A mower's nose has two charging contacts, and each needs an insulating frame that holds it in the ASA shell. The contact is a brass plate, 50 by 20 by 0.76 mm with 2.5 mm corners. Two tabs, 6.3 mm wide, are bent back 24.1 mm either side of its middle, each with a 2 mm hole 3.8 mm behind the plate's back. The tabs end 13.8 mm behind it, and one of them takes the charging lead's 6.3 mm push-on terminal. The shell offers a flat seat, 56.4 by 26.4 mm with 5.2 mm corners, and a 4.4 by 9.2 mm slot for each tab. Sprung dock contacts wipe across the face at every docking, in sun and rain, at 32 V and 1.8 A. We need 40,000 a year.

The frame must grip a thin plate for good and join an ASA shell. Moulding it round the plate in ASA does both: the plate needs no clips, and like plastics weld well.

It is 56 by 26 mm at the back and 2.6 mm thick, with sides that lean 0.2 mm for release. The plate lies flush with the face, so the dock's contacts slide on without catching an edge. A border of 2.8 mm surrounds it and 1.84 mm of plastic backs it.

Behind, a collar runs 3.6 mm down each tab with about 1 mm of wall, to keep water from creeping along the metal. Beyond it, 8.3 mm of tab stays bare for the terminal. Plastic flows through the 2 mm hole in each tab and locks the plate against being pulled out. The mould parts at the flat back, and the gate sits at one end.

The part in build123d (millimetres):

```python
"""Plate bezel. It is moulded round the charging plate; a collar seals each tab."""

import math
from build123d import *

DRAFT = math.tan(math.radians(1))
BEZEL_W, BEZEL_H, BEZEL_T, PLATE_W, PLATE_H, PLATE_T = 56, 26, 2.6, 50, 20, 0.76
TAB_W, TAB_L, TAB_KEY, TAB_CATCH = 6.3, 13, 3.8, (1.7, 4)  # IEC 61210 tab 6.3 x 0.8, as plated; its detent hole, and that from the tip
TAB_X = PLATE_W / 2 - 2 + 1.5 * PLATE_T


def rod(p, q, d, d_end=None):
    """A cylinder or cone from p to q."""
    p, q = Vector(p), Vector(q)
    plane = Plane(p, z_dir=q - p)
    return Solid.make_cone(d / 2, d_end / 2, (q - p).length, plane) if d_end not in (None, d) else Solid.make_cylinder(d / 2, (q - p).length, plane)


def grown(points, by):
    """A polygon with all its sides moved outward."""
    p = [Vector(*q) for q in points]
    way = math.copysign(1, sum(a.cross(b).Z for a, b in zip(p, p[1:] + p[:1])))
    n = [Vector((b - a).Y, -(b - a).X).normalized() * way for a, b in zip(p, p[1:] + p[:1])]
    return [tuple(q + (u + v) * (by / (1 + u.dot(v))))[:2] for q, u, v in zip(p, n[-1:] + n, n)]


def contour(points, z=0.0, radius=0.0):
    wire = Wire.make_polygon([(x, y, z) for x, y in points])
    return Face(wire).fillet_2d(radius, wire.vertices()).outer_wire() if radius else wire


def prism(points, root, tip, by=0.0, radius=0.0, draft=DRAFT):
    """A polygon, grown by so much at its tip, with draft toward its root."""
    more = draft * abs(tip - root)
    return Solid.make_loft([contour(grown(points, by + more), root, radius and radius + more), contour(grown(points, by), tip, radius)], True)


def rectangle(x0, x1, half):
    return [(x0, -half), (x1, -half), (x1, half), (x0, half)]


def join(*shapes):
    """Adds features to the part that is being built."""
    add(list(shapes), clean=False)


def cut(*shapes):
    """Takes features out of the part that is being built."""
    add(list(shapes), mode=Mode.SUBTRACT, clean=False)


def plate_in_bezel():
    return make_charging_plate().translate((0, 0, BEZEL_T - PLATE_T))


def make_charging_plate():
    """The bezel keys through a hole in each tab; one tab takes the lead's push-on terminal."""
    root = PLATE_W / 2 - 2
    with BuildPart() as plate:
        with BuildSketch():
            RectangleRounded(PLATE_W, PLATE_H, 2.5)
            with GridLocations(PLATE_W, 0, 2, 1):  # a relief beside each bend
                Rectangle(4, TAB_W + 2, mode=Mode.SUBTRACT)
        extrude(amount=PLATE_T)
        with BuildSketch(Plane.XZ) as tab:
            with Locations((root, -PLATE_T)):
                Circle(2 * PLATE_T)
                Circle(PLATE_T, mode=Mode.SUBTRACT)
                Rectangle(3, 3, align=Align.MIN, mode=Mode.INTERSECT)
            with Locations((root + PLATE_T, -PLATE_T)):
                Rectangle(PLATE_T, TAB_L, align=(Align.MIN, Align.MAX))
            mirror(about=Plane.YZ)
        extrude(amount=TAB_W / 2, both=True)
        cut(*(rod((-PLATE_W, 0, -z), (PLATE_W, 0, -z), d) for d, z in ((2, TAB_KEY), (TAB_CATCH[0], PLATE_T + TAB_L - TAB_CATCH[1]))))
    return plate.part


with BuildPart() as bezel:
    join(prism(rectangle(-BEZEL_W / 2, BEZEL_W / 2, BEZEL_H / 2), 0, BEZEL_T, -0.2, 4.8, 0.07))
    join(*(prism(rectangle(x - 1.4, x + 1.4, TAB_W / 2 + 1), 0.5, -3.6) for x in (TAB_X, -TAB_X)))
    cut(plate_in_bezel())

result = bezel.part
```
